Between the skirt of a delivery robot and the open slit above it there is a ring to be covered. It's in plain view, so it should look like part of the skirt.
- The skirt's top edge is at height 221 mm. Its outline is 510 × 540 mm with corners of radius 140 and sides crowned to radius 1000. Leave a 1 mm seam.
- A flat black plate lies above, its underside at height 230 mm, drawn in 14 mm from that outline. The ring is to hang from it.
- A metal deck, drawn in 34 mm from the outline, lies inside at the same height. Don't touch it.
- At the front, a camera housing 180 mm wide interrupts the ring.
- It carries nothing but the odd knock. Painted white like its neighbours. 300 a year.

A ring half a metre across and 8 mm high is formed from ABS sheet and trimmed on a router. At 300 a year one forming tool is enough, and the sheet takes the same paint as the skirt.

The outside follows the skirt's outline from 1 mm above its edge, with 3 degrees of draft to leave the tool. A bevel 12 mm wide, at 24 degrees, leads up to a flat top. The bends are rounded to 5 mm outside, which the sheet can follow with its 2.5 mm wall.

The flat top is the fixing. It runs in to 32 mm from the outline, so it overlaps the black plate by 18 mm, a good width for adhesive, and still stops 2 mm short of the deck. This flange also keeps the thin ring from twisting before it is bonded. At the front a 182 mm gap leaves 1 mm on each side of the camera housing.

The model, in CadQuery:

```python
"""Band."""

import math
import cadquery as cq


def sin(angle):
    return math.sin(math.radians(angle))


def cos(angle):
    return math.cos(math.radians(angle))


def tan(angle):
    return math.tan(math.radians(angle))


PLAN = (510, 540, 140, 1000)
THIN_WALL = 2.5
SEAM = 1
SKIRT_TOP = 221
BAND_TOP, BAND_DRAFT, BAND_BEVEL, BAND_SLOPE, BAND_R, BAND_IN = 230, 3, 12, 24, 4, 32
CARGO_Z = 270
SCOOP_HEAD = 90


def corner_centre(plan):
    """The centre of a plan's rear right corner."""
    width, length, corner, crown = plan
    a, b = width / 2 - crown, length / 2 - crown
    apart = math.hypot(a, b)
    reach = math.sqrt((crown - corner) ** 2 - apart**2 / 4)
    return cq.Vector(a / 2 - b / apart * reach, b / 2 - a / apart * reach)


def crowned(plan, inset=0.0, z=0.0):
    """A plan of four crowned sides and four round corners, drawn in by inset."""
    width, length, corner, crown = plan
    a, b, centre = width / 2 - crown, length / 2 - crown, corner_centre(plan)
    p, q = (centre + (centre - c).normalized() * (corner - inset) for c in (cq.Vector(a, 0), cq.Vector(0, b)))
    m = centre + ((p + q) * 0.5 - centre).normalized() * (corner - inset)
    side, end = width / 2 - inset, length / 2 - inset
    return (
        cq.Workplane("XY", origin=(0, 0, z))
        .moveTo(p.x, -p.y)
        .threePointArc((side, 0), (p.x, p.y))
        .threePointArc((m.x, m.y), (q.x, q.y))
        .threePointArc((0, end), (-q.x, q.y))
        .threePointArc((-m.x, m.y), (-p.x, p.y))
        .threePointArc((-side, 0), (-p.x, -p.y))
        .threePointArc((-m.x, -m.y), (-q.x, -q.y))
        .threePointArc((0, -end), (q.x, -q.y))
        .threePointArc((m.x, -m.y), (p.x, -p.y))
        .close()
    )


def band_body(wall=0.0, below=0.0):
    foot = SKIRT_TOP + SEAM - below
    bevel = BAND_BEVEL - wall * (sin(BAND_SLOPE) + cos(BAND_SLOPE) - 1) / sin(BAND_SLOPE)
    knee = BAND_TOP - wall - bevel * tan(BAND_SLOPE)
    return (
        crowned(PLAN, wall - below * tan(BAND_DRAFT), foot)
        .extrude(knee - foot, taper=BAND_DRAFT)
        .faces(">Z")
        .wires()
        .toPending()
        .extrude(BAND_TOP - wall - knee, taper=90 - BAND_SLOPE)
        .edges("%CIRCLE")
        .filter(lambda e: e.Center().z > knee - 0.01)
        .fillet(BAND_R + THIN_WALL - wall - 1.5)
    )


def band_opening():
    scoop = (
        cq.Workplane("XY")
        .center(0, -PLAN[1] / 2)
        .rect(2 * (SCOOP_HEAD + SEAM), 3 * BAND_IN)
        .extrude(CARGO_Z)
    )
    return crowned(PLAN, BAND_IN).extrude(CARGO_Z).union(scoop)


above_seam = cq.Workplane("XY", origin=(0, 0, SKIRT_TOP + SEAM)).box(
    2 * PLAN[0], 2 * PLAN[1], CARGO_Z, centered=(True, True, False)
)

band = (
    band_body(0, 5)
    .cut(band_body(THIN_WALL, 10))
    .intersect(above_seam)
    .cut(band_opening())
)

result = band
```
